Needed: the connection panel that closes the back of a robot's base; 800 a year.

Positions are (sideways from the middle, height above the table), in mm.

- Opening: 62 x 208, centred at (0, 128). M4 threads round it at ±36 and heights 28, 128 and 228.
- The flat round the opening is 100 wide low down and narrows to 84 at height 244.
- Power socket at (0, 196): 44.4 barrel, 50.8 square flange, M3 screws on a 39.7 square.
- Signal socket at (-13, 114): 28.6 barrel, 35 flange, M3 on a 27 square.
- Four M8 air unions at -22 and -4, heights 44 and 72.
- M4 earth studs at (18, 40) and (-20, 150).
- A tray inside hangs from M4 screws at (14, 78) and (14, 152).
- Plugs are pushed and pulled by hand. The panel must be earthed. Dry room.

Almost everything here is a hole in a flat sheet, so the panel is laser cut from steel and zinc plated. The plating conducts, which paint would not, so the earth studs make contact anywhere.

It measures 84 x 232 mm. That laps the opening by 11 mm at the sides and 12 at top and bottom, enough for the six M4 screws, and stays on the flat where it is narrowest.

The thickness is 3 mm, so the eight M3 socket screws get six turns of thread in the sheet itself and need no nuts behind. The socket cut-outs are 0.4 mm larger than the barrels, 44.8 and 29 mm. At the signal socket, the tighter of the two, 3 mm of steel is left between cut-out and thread. The unions have 8.4 mm holes, and all M4 screws 4.5 mm.

The model, in FreeCAD:

```python
"""Rear panel."""

import FreeCAD as App
import Part
from FreeCAD import Vector

CLEAR = {2.5: 2.7, 3: 3.4, 4: 4.5, 5: 5.5, 6: 6.6}  # ISO 273

WINDOW_Z = 128
PANEL_TAPS = [(y, WINDOW_Z + z) for y in (-36, 36) for z in (-100, 0, 100)]
PANEL_W, PANEL_H, PANEL_T = 84, 232, 3
MAIN_SOCKET, USER_INLET = (50.8, 39.7, 44.4, 41.3), (35, 27, 28.6, 25.4)  # flange, hole pitch, barrel, rear shell: MIL-DTL-5015 shells 28 and 18
SOCKET_PLAY = 0.4  # a cut-out is so much larger than the barrel
MAIN_AT, USER_AT, EARTH_AT = (0, 196), (-13, 114), [(18, 40), (-20, 150)]  # one stud earths the panel, the other the user wires' screens
AIR_AT = [(y, z) for z in (72, 44) for y in (-22, -4)]
AIR_D = 8
TRAY_SCREWS = [(14, 78), (14, 152)]


def drill(shape, d, spots):
    """Cuts holes through the panel."""
    return shape.cut([Part.makeCylinder(d / 2, PANEL_T + 2, Vector(x, y, -1)) for x, y in spots])


def socket_spots(socket, at):
    """The four screws of a square-flanged socket."""
    return [(at[0] + u * socket[1] / 2, at[1] + v * socket[1] / 2) for u in (-1, 1) for v in (-1, 1)]


PANEL_M3 = socket_spots(MAIN_SOCKET, MAIN_AT) + socket_spots(USER_INLET, USER_AT)


def panel_blank():
    """The rear panel as cut: x is sideways, plus to the left seen from behind the robot, y the height above the table; z = 0 is the outer face."""
    blank = Part.makeBox(PANEL_W, PANEL_H, PANEL_T, Vector(-PANEL_W / 2, WINDOW_Z - PANEL_H / 2, 0))
    blank = blank.makeFillet(5, [e for e in blank.Edges if e.BoundBox.ZLength > PANEL_T / 2])
    for d, spots in ((MAIN_SOCKET[2] + SOCKET_PLAY, [MAIN_AT]), (USER_INLET[2] + SOCKET_PLAY, [USER_AT]), (AIR_D + 0.4, AIR_AT),
                     (CLEAR[4], [*EARTH_AT, *TRAY_SCREWS, *PANEL_TAPS])):
        blank = drill(blank, d, spots)
    return blank


panel = drill(panel_blank(), 3, PANEL_M3)

result = panel
Part.show(result)
```
